A belt idler runs on two 6002 ball bearings on a fixed axle between two aluminium plates. Something must keep each bearing's inner ring at its distance from the plate.

Requirements, measured from the plate's inner face:

- The inner ring's side face is 36 mm away.
- The axle is 14.99 mm across over this length.
- The inner ring's face reaches to 20.4 mm diameter. The outer ring turns just outside that and must not be touched.
- The plate has a 9 mm hole on the axle's centre, for an M8 screw that pulls plate and axle together. If the part stands slightly proud of the axle, it takes the screw's whole 15 kN.
- It slides on by hand at assembly.

We need 160 a year, for a dry indoor machine.

This is a plain tube whose length does the work: 36 mm between two flat, parallel faces. It is turned from bright free-cutting steel bar, drilled and faced, then zinc-plated.

The outside is 19 mm, a drawn-bar size that needs no turning. It stays 0.7 mm inside the edge of the inner ring, so it cannot rub on the outer one. The bore is 15.25 mm, which leaves 0.26 mm on the axle. The sleeve then slides on by hand and does not have to centre anything.

With 0.5 mm chamfers outside, the end face is a ring from 15.25 to 18 mm, or 72 mm². If the sleeve takes all 15 kN, that is 209 MPa. Cold-drawn steel carries it, but the aluminium plate is then near its limit, so the length must not exceed the axle's share.

The model, in CadQuery:

```python
"""Idler sleeve."""

import cadquery as cq

CHEEK_IN = 56
IDLER_W = 40
SLEEVE_D = 19
SLEEVE_BORE = 15.25

length = CHEEK_IN - IDLER_W / 2

result = (
    cq.Workplane("XY")
    .circle(SLEEVE_D / 2)
    .extrude(length)
    .faces("<Z or >Z")
    .edges()
    .chamfer(0.5)
    .faces(">Z")
    .workplane()
    .hole(SLEEVE_BORE)
)
```
